For the upper two digits of a mechanical dose counter, one shape used twice in each instrument: 20,000 a year.

- Each dial turns freely on a 10 mm screw and shows ten positions.
- Heights are from the underside. The dials stack at 5.65 mm pitch.
- A pinion behind, axis 10.5 mm from the screw's, has 8 teeth of module 0.75. Its upper end reaches 1.05 into this dial's height. A quarter turn of it must advance the dial by 36°.
- A second, equal pinion stands 5.65 mm higher. Four of its teeth reach down to 3.8, the four between them to 4.9. This dial must turn it a quarter turn once a revolution and lock it otherwise.
- The dial is read from the front through a window whose fixed marker is 1.9 mm off centre.
- Loads are only finger torque through light gearing.

A quarter turn of an 8-tooth pinion is two teeth, and two teeth must be a tenth of a turn here, so the dial needs 20 teeth. At module 0.75 the pitch diameters are 15 and 6 mm, which fits the 10.5 mm centres.

The gear takes the lowest 1.3 mm. Above it is a drum, 16.1 mm across and 3.4 mm high, with ten marks for the positions. On top, two teeth with a notch between them drive the next pinion once a turn. Otherwise its long teeth straddle the drum and are locked. The total is 5.6 mm, which leaves 0.05 mm to the next dial.

The ten marks are all alike and alone wouldn't tell one digit from another, so each has its figure, 0 to 9, laser-marked upright on its right. The figures are 2 mm high, from 1.4 to 3.4, in the 2.2 mm between the gear and the notch's floor, where no pinion tooth rubs them. Seen from above, 0 belongs to the mark 148° anticlockwise from the notch's middle, and the figures rise clockwise. Ink holds poorly on acetal, so the dial is moulded in a white laser-markable grade, on which the figures come out dark. That adds a step for each dial, in a fixture that locates it by the notch.

The bore is 10.2 mm, so the screw turns inside without dragging the dial along. Acetal runs dry on steel and on the pinions' nylon. On the next dial it meets acetal, a poorer pair that can wear and squeak, but there only the dials' own weight presses. Both digits use the same mould, though the top dial's carry teeth then drive nothing. The gate is sunk 0.7 mm, clear of the thrust face.

The part in FreeCAD (millimetres):

```python
"""Number dial."""

from math import asin, degrees

import FreeCAD as App
import Part
from FreeCAD import Vector

PLAY = 0.2
GATE_SUNK = 0.7  # keeps a gate's vestige under the thrust face round it
MARKER_Y = 1.9
SPINDLE_D = 10
DIAL_R = 8.05
DRUM_H = 3.4
GEAR_H = 1.3
CARRY_H = 0.9
NOTCH_H = 1.2
DIAL_TOOTH = [(6.53, 0.56), (7.28, 0.58), (8.02, 0.3)]  # module 0.75, 20 teeth
DIAL_GATE_X = -5.8
ORIGIN = Vector(0, 0, 0)
AXIS = Vector(0, 0, 1)


def tooth(flank):
    """One tooth along X, from just inside the root out."""
    other = [Vector(x, -y, 0) for x, y in flank]
    flank = [Vector(x, y, 0) for x, y in flank]
    edges = [
        Part.Arc(*other).toShape(),
        Part.LineSegment(other[-1], flank[-1]).toShape(),
        Part.Arc(*flank[::-1]).toShape(),
        Part.LineSegment(flank[0], other[0]).toShape(),
    ]
    return Part.Face(Part.Wire(edges))


def prisms(face, angles, z, length):
    """The face turned to each angle about Z and extruded up from z."""
    face = face.translated(Vector(0, 0, z))
    return [face.rotated(ORIGIN, AXIS, a).extrude(AXIS * length) for a in angles]


foot = GEAR_H
height = DRUM_H
ticks = [(10, 1.6)]

top, root = foot + height, DIAL_TOOTH[0][0] + 0.05
marker = 162 - degrees(asin(MARKER_Y / DIAL_R))
dial_tooth = tooth(DIAL_TOOTH)

drum = Part.makeCylinder(DIAL_R, height, Vector(0, 0, foot))

# notch between the two carry teeth
wedge = Part.Face(Part.makePolygon(
    [ORIGIN, Vector(10, -1.58, 0), Vector(10, 1.58, 0), ORIGIN]))
notch = prisms(wedge, [0], top - NOTCH_H, NOTCH_H)[0]
notch = notch.cut(prisms(dial_tooth, [-9, 9], top - NOTCH_H, NOTCH_H))
drum = drum.cut(notch)

# the figures beside the ticks are laser-marked after moulding: 0 at the first, rising clockwise
for count, length in ticks:
    corners = [(0.15, 0), (0, 0.15), (-0.15, 0), (0, -0.15), (0.15, 0)]
    tick = Part.Face(Part.makePolygon([Vector(DIAL_R + x, y, 0) for x, y in corners]))
    angles = [marker + i * 360 / count for i in range(count)]
    drum = drum.cut(prisms(tick, angles, foot, length))

core = Part.makeCylinder(root, top + CARRY_H)
carry = prisms(dial_tooth, [-9, 9], top, CARRY_H)
# the gear that the pinion below drives
gear = prisms(dial_tooth, [9 + 18 * i for i in range(20)], 0, foot)
drum = drum.multiFuse([core] + carry + gear).removeSplitter()

bore = Part.makeCylinder((SPINDLE_D + PLAY) / 2, top + CARRY_H + 2, Vector(0, 0, -1))
drum = drum.cut(bore)
# gate pocket
pocket = Part.makeBox(2.4, 2.4, 2 * GATE_SUNK,
                      Vector(DIAL_GATE_X - 1.2, -1.2, top + CARRY_H - GATE_SUNK))
drum = drum.cut(pocket)

result = drum.removeSplitter()
Part.show(result)
```
